A toothed belt lifts a robot's arm, and the arm must be fixed to it. The belt is open, so at the arm this part joins both belt ends; at the counterweight it holds an unbroken run.

The belt's back lies on a flat face of the arm or weight. Sizes in mm from that face and from the belt's middle line.
- Belt: HTD 3M, 9 wide, 1.2 thick without its teeth, which point away from the face.
- Two M3 screws come through the face, 8.2 to one side of the belt's middle and 12 apart along it, and need threads.
- Room: 7.3 deep; 11.5 on the screws' side and 8.5 on the other; 36 along the belt between the pulleys.
- Pull: 40 N, besides the belt's set tension. It must not creep.

We need 400 a year.

Friction alone lets a belt creep, so the clamp holds it by its teeth. Ten grooves at 3 mm pitch fill a length of 30 mm. Where two belt ends meet, each has five teeth, and 40 N comes to 8 N per tooth, besides the set tension.

The belt lies in a channel 11 mm wide and 1.2 mm deep, as deep as the belt is thick. A heel on the screws' side and a narrow toe on the other bear on the neighbour's face. The screws thus close metal on metal and can be tightened fully without crushing the belt or working loose as rubber settles.

Both M3 threads run through the heel, 5.7 mm deep. Beyond the channel 4.5 mm of metal remains, less 1.3 mm at the grooves.

It is milled from 6061 aluminium, tumbled so that no edge cuts the belt, and anodised.

The model, in build123d:

```python
"""Belt clamp. Heel and toe bear on x = 0, and the belt lies between them with its teeth in the grooves; it runs along z, its middle line at y = 28.5; on the arm it takes both ends, five teeth each."""

import math
from build123d import *

HTD_20 = dict(r=20 * 3 / math.tau, w=9, land=0.4, back=0.8, face=10.3, flange=23, rim=1.2, bore=6, hub=(14, 5.5))
BELT_Y = 28.5
CLAMP_Y = (17.5, 35.5)
CLAMP_WAY = 11
CLAMP_SCREW_Y = 20.3
CLAMP_L = 30
CLAMP_T = 4.5
CLAMP_SCREWS = 12
BELT_T = HTD_20["land"] + HTD_20["back"]
CUT = Mode.SUBTRACT
DOWN = (Align.CENTER, Align.CENTER, Align.MAX)
WAYS = {"+X": (0, 90, 0), "-X": (0, -90, 0), "+Y": (-90, 0, 0), "-Y": (90, 0, 0), "+Z": (0, 0, 0), "-Z": (180, 0, 0)}


def facing(way, level, points):
    """Places on a face that looks that way; points give the other two coordinates."""
    k = "XYZ".index(way[1])
    return [Location((*p[:k], level, *p[k:]), WAYS[way]) for p in points]


def about(middle, size):
    return middle - size / 2, middle + size / 2


def span(xs, ys, r=0, mode=Mode.ADD):
    """A rectangle between limits, in the open sketch."""
    with Locations((sum(xs) / 2, sum(ys) / 2)):
        size = abs(xs[1] - xs[0]), abs(ys[1] - ys[0])
        RectangleRounded(*size, r, mode=mode) if r else Rectangle(*size, mode=mode)


def pad(xs, ys, zs, r=0, mode=Mode.ADD):
    """A rectangular boss or pocket between limits, in the open part."""
    with BuildSketch(Plane.XY.offset(zs[0])) as sketch:
        span(xs, ys, r)
    extrude(sketch.sketch, zs[1] - zs[0], mode=mode)


def holes(places, d, depth, bore=None, sink=0):
    """Holes into the face at places; bore: a counterbore's diameter and depth; sink: a countersink's diameter."""
    with Locations(*places):
        Cylinder(d / 2, depth, align=DOWN, mode=CUT)
        if bore:
            Cylinder(bore[0] / 2, bore[1], align=DOWN, mode=CUT)
        if sink:
            Cone(0, sink / 2, sink / 2, align=DOWN, mode=CUT)


CLAMP_HOLES = [(CLAMP_SCREW_Y, z) for z in about(0, CLAMP_SCREWS)]

with BuildPart() as clamp:
    pad((-BELT_T - CLAMP_T, 0), CLAMP_Y, about(0, CLAMP_L))
    pad((-BELT_T, 0), about(BELT_Y, CLAMP_WAY), about(0, CLAMP_L), mode=CUT)
    with BuildSketch(Plane.YZ.offset(-BELT_T)):
        with Locations((BELT_Y, 0)), GridLocations(1, 3, 1, CLAMP_L // 3):
            SlotOverall(CLAMP_WAY - 0.2, 2)
    extrude(amount=-1.3, mode=CUT)
    holes(facing("+X", 0, CLAMP_HOLES), 3, BELT_T + CLAMP_T)

result = clamp.part
```
